A 5.5 mm signal lead rises through a moulded outlet on a motor that is washed down and runs at 100 °C, and the gap round it must be sealed. From the face of a flat gasket the outlet offers a conical hole, 8.6 mm wide at the foot and narrowing 5° a side over 3.2 mm, closed above by a ring crimped on the lead, which takes all pull; screws draw the outlet straight down. Each motor needs one seal, 50,000 a year.

Since the outlet comes straight down, a cone can turn that movement into pressure on the lead. The seal is a plain tapered ring, pressed in FKM for the heat.

It has the outlet's 5° slope, but starts at 9 mm instead of 8.6. That is 0.2 mm of squeeze a side on a wall of 1.75 mm, about 11 per cent at the foot. The bore is 5.5 mm, equal to the lead, so the ring slides on without force and closes only when the screws are tightened.

Its height is 2.4 mm, so it bears on the gasket below but stops short of the crimped ring above. The full 3.2 mm would be too much: rubber hardly compresses, and a ring of 115 mm³ would have to go into a room of 98 mm³, so the surplus could hold the outlet off its seat or push out past the gasket. At 2.4 mm the ring has 89 mm³, which keeps the squeeze at the foot and leaves about a tenth of the room free. With no undercut, the mould parts at the foot and a plain core forms the bore.

The part in FreeCAD (millimetres):

```python
"""Encoder grommet. Drawn unsqueezed: the outlet's cone presses it onto the lead."""

import math
import FreeCAD as App
import Part
from FreeCAD import Vector

SIGNAL_D = 5.5
BUSH_D, BUSH_H, BUSH_TAPER = 9, 2.4, 5  # lower than the outlet's 3.2 mm cone, which leaves the squeezed rubber room


def lean(depth, angle):
    return depth * math.tan(math.radians(angle))


grommet = Part.makeCone(BUSH_D / 2, BUSH_D / 2 - lean(BUSH_H, BUSH_TAPER), BUSH_H)
grommet = grommet.cut(Part.makeCylinder(SIGNAL_D / 2, BUSH_H))

result = grommet
Part.show(result)
```
